- Top of a folding-leg housing. Everything in the housing hangs from it, and it bolts up against a flat deck.
- Datum: x outboard from the leg's hinge line, y across from the leg's middle plane.
- Deck above: M3 screws come down at (-16, ±16.5), (51, ±16.5), (4, ±25), (67, 0) and (67, 25). On the other side of the aircraft the housing is turned half round, so the last is at (67, -25). One piece must serve both.
- Two 6 mm plates hang below, their top edges 5 mm under the deck. Their M3 threads lie at y = -13, x = -10.5, 6 and 18, and at y = 13, x = -10.5 and -2.
- Side sheets lie against y = ±29, with M2.5 screws at x = 14, 40 and 53, 2.5 mm under the deck.
- A hard landing pulls up to 640 N in one deck screw.
- Yearly need: 40.

All the leg's forces pass through this piece into M3 screws, so it needs metal threads. I mill it from 6061-T6 and make it 5 mm thick, which fills the space under the deck. A deck screw at 640 N then loads about 24 mm² of thread in shear, or 27 MPa.

Nine tapped holes, symmetrical about the middle plane, suit either side of the aircraft. The five screws for the hanging plates are countersunk in the top, so the deck lies flat. One countersink, at (18, -13), just breaks the window's edge; the hole itself keeps 1.3 mm of metal.

The long edges are 58 mm apart and take the side sheets on M2.5 threads, 6 mm deep, in the middle of the thickness. Inboard of the side sheets the plate narrows to 42 mm. A 35 x 30 mm window saves 14 g, and its 3.5 mm corners suit a plain end mill.

The part in CadQuery (millimetres):

```python
"""Retract roof. In plan, from the hinge; the crank plate hangs on its -y side."""

import math
import cadquery as cq

CLAMP_H = 18  # from a tube's axis to the plate
CLAMP_SCREW = 16.5  # from the tube's axis
PLATE_T = 3
M3_CLEAR = 3.4
COUNTERSINK = 6.7
ARM_Z = 447
PLATE_LOW = ARM_Z - CLAMP_H - PLATE_T
HINGE_X = 223
HINGE_Z = 382
CARRIER_CLAMPS = (207, 274)
DECK_SCREWS = [(227, -25), (227, 25), (290, 0), (290, 25)]
CASE_TOP = PLATE_LOW - HINGE_Z
CASE_W = 58
ROOF_T = 5
ROOF_EDGE, ROOF_WINDOW = [(-20, 21), (-9, 21), (-1, CASE_W / 2), (71, CASE_W / 2)], ((11, 46), (-10, 20))  # in plan
CHEEK_SCREWS = [(x, CASE_TOP - ROOF_T / 2) for x in (14, 40, 53)]
LUG_GAP = 20
LUG_T = 6
LUG_SCREWS = (-10.5, -2)
CRANK_PLATE_SCREWS = (-10.5, 6, 18)


def turn(point, angle):
    c, s = math.cos(math.radians(angle)), math.sin(math.radians(angle))
    return (point[0] * c - point[1] * s, point[0] * s + point[1] * c)


def turned(profile):
    """A turned piece about Z, from (radius, z) points."""
    return cq.Workplane("XZ").polyline(profile).close().revolve(360, (0, 0, 0), (0, 1, 0))


def rounded(points, radius):
    """A plate of the roof's thickness with rounded corners."""
    return cq.Workplane("XY").polyline(points).close().extrude(ROOF_T).edges("|Z").fillet(radius)


def clamp_screws(radius, angle=0):
    """The two screws of a clamp at this distance along a tube."""
    return [turn((radius, side * CLAMP_SCREW), angle) for side in (-1, 1)]


def tapped(size, depth):
    """A blind tapped hole with its pilot drilled deeper, from z = 0 downward."""
    core = {2: 1.6, 2.5: 2.05, 3: 2.5, 4: 3.3}[size] / 2
    return turned([(0, 0), (0, -depth - 0.5 * size - 0.6 * core), (core, -depth - 0.5 * size), (core, -depth), (size / 2, -depth), (size / 2, 0)])


CARRIER_SCREWS = [p for x in CARRIER_CLAMPS for p in clamp_screws(x)]
ROOF_TAPS = sorted({(x - HINGE_X, side * y) for x, y in CARRIER_SCREWS + DECK_SCREWS for side in (-1, 1)})
ROOF_SCREWS = [(x, side * (LUG_GAP + LUG_T) / 2) for side, row in ((-1, CRANK_PLATE_SCREWS), (1, LUG_SCREWS)) for x in row]
EDGE_THREAD = 6

(x0, x1), (y0, y1) = ROOF_WINDOW
roof = (
    rounded(ROOF_EDGE + [(x, -y) for x, y in ROOF_EDGE[::-1]], 3.5)
    .cut(rounded([(x0, y0), (x1, y0), (x1, y1), (x0, y1)], 3.5))
    .faces(">Z")
    .workplane(origin=(0, 0, ROOF_T))
    .pushPoints(ROOF_TAPS)
    .hole(3)  # M3
    .faces(">Z")
    .workplane(origin=(0, 0, ROOF_T))
    .pushPoints(ROOF_SCREWS)
    .cskHole(M3_CLEAR, COUNTERSINK, 90)
)

edge_tap = tapped(2.5, EDGE_THREAD).val()
for x, _ in CHEEK_SCREWS:
    for side in (-1, 1):
        seat = cq.Plane(origin=(x, side * CASE_W / 2, ROOF_T / 2), xDir=(1, 0, 0), normal=(0, side, 0))
        roof = roof.cut(cq.Workplane(obj=edge_tap.moved(seat.location)))

result = roof
```
